Inside a vertical steel tube of 36.5 mm bore, a coil spring presses a robot's wheel arm down. The spring is 33 mm outside, of 3.2 mm wire, and pushes with up to 230 N. This part closes its upper end. An M10 threaded rod runs down the tube's axis, and the seat's height on it sets the wheel load, so it must be adjustable and then stay put under a lock nut. The spring is 213 mm long when free and 126 mm as fitted, and the tube guides it along its length. Its upper end has to stay central and off the tube. We need 120 a year.

The rod already offers an adjustment, so I tap the seat M10 right through and let it climb the thread. The 12 mm of thread carries 230 N without effort.

The flange is 33 mm across, as wide as the spring, so every coil end is backed, and 1.7 mm remains to the tube all round. Below it a spigot of 25 mm diameter and 6 mm length enters the spring's 26.6 mm inside. The 0.8 mm of play each side lets the coil move without binding, yet keeps the end coil off the tube. It can't do so further down: even with both ends held square, the spring would buckle after some 55 mm, and it is pressed together by 87 mm. There it leans on the tube, which guides it. A 1 mm chamfer leads the spigot in. The flange is 6 mm thick, with a flat top for the lock nut. All of it is round about one axis, so it is turned and tapped from C45 bar, then blackened.

CAD program (FreeCAD, mm):

```python
"""Spring seat."""

import FreeCAD as App
import Part
from FreeCAD import Vector

SPRING_WIRE = 3.2
SPRING_OD = 33


def spin(profile):
    """A half section of (radius, z) points, turned about z."""
    points = [Vector(u, 0, v) for u, v in profile]
    face = Part.Face(Part.makePolygon(points + points[:1]))
    return face.revolve(Vector(0, 0, 0), Vector(0, 0, 1), 360)


r, spigot = SPRING_OD / 2, SPRING_OD / 2 - SPRING_WIRE - 0.8
piece = spin([(5, -6), (spigot - 1, -6), (spigot, -5), (spigot, 0), (r, 0), (r, 5.5), (r - 0.5, 6), (5, 6)])

result = piece
Part.show(result)
```
